Under an inspection vehicle of 5.6 kg run two round floats, one each side of a probe, on which it also stands when ashore. Design the float's outer body. It holds a light foam core, which stops 14 mm short of each end, and floods with water, so it sees no pressure, but air must escape from it at both ends. Two carriers hold it from the inner side in round seats of 34 mm, each by an M4 screw that crosses the float level through its axis, 70 mm apart; a sleeve 6 mm across surrounds each screw inside. The body is 161 mm long, and the front screw lies 55 mm from its front end. A glued cap closes each end with a spigot 8 mm long. Docks and rocks will scrape it. Sea water; 3,000 a year for 1,500 vehicles.

Ashore each float carries half the weight, 5.6 x 9.81 / 2 = 27 N, and afloat almost nothing. Plain drawn tube of 6063-T6 is enough: 34 mm outside to fit the seats, 1 mm wall, sawn to 161 mm, drilled in a jig and painted.

The screws' 4.5 mm holes go level through both walls, 55 and 125 mm from the front end. The sleeves inside keep a tightened screw from flattening the thin wall.

Air leaves by 3 mm holes, 11 mm from each end, through top and bottom. Their edges begin 9.5 mm in, just past the caps' 8 mm spigots, so the caps do not shut them. With holes at top and bottom, water enters below while air leaves above, and the tube drains when lifted out.

The part in CadQuery (millimetres):

```python
"""Float tube: z runs aft along its axis from its front end, and y points up.

FLOAT_FROM, FLOAT_TO, FLOAT_VENTS and YOKES (the two carriers) are measured aft from the tip of the vehicle's nose.
"""

import cadquery as cq

CLEAR = {2: 2.4, 2.5: 2.9, 3: 3.4, 4: 4.5, 5: 5.5}  # clearance holes, ISO 273 medium
FLOAT_D = 34
FLOAT_WALL = 1
FLOAT_FROM = 111
FLOAT_TO = 272
FLOAT_VENTS, FLOAT_VENT_D = (FLOAT_FROM + 11, FLOAT_TO - 11), 3  # through crown and keel, past each end of the core
YOKES = (166, 236)

FLOAT_LENGTH = FLOAT_TO - FLOAT_FROM

yoke_holes = (
    cq.Workplane("YZ")
    .pushPoints([(0, y - FLOAT_FROM) for y in YOKES])
    .circle(CLEAR[4] / 2)
    .extrude(FLOAT_D, both=True)
)
vents = (
    cq.Workplane("XZ")
    .pushPoints([(0, y - FLOAT_FROM) for y in FLOAT_VENTS])
    .circle(FLOAT_VENT_D / 2)
    .extrude(FLOAT_D, both=True)
)

result = (
    cq.Workplane("XY")
    .circle(FLOAT_D / 2)
    .circle(FLOAT_D / 2 - FLOAT_WALL)
    .extrude(FLOAT_LENGTH)
    .cut(yoke_holes)
    .cut(vents)
)
```
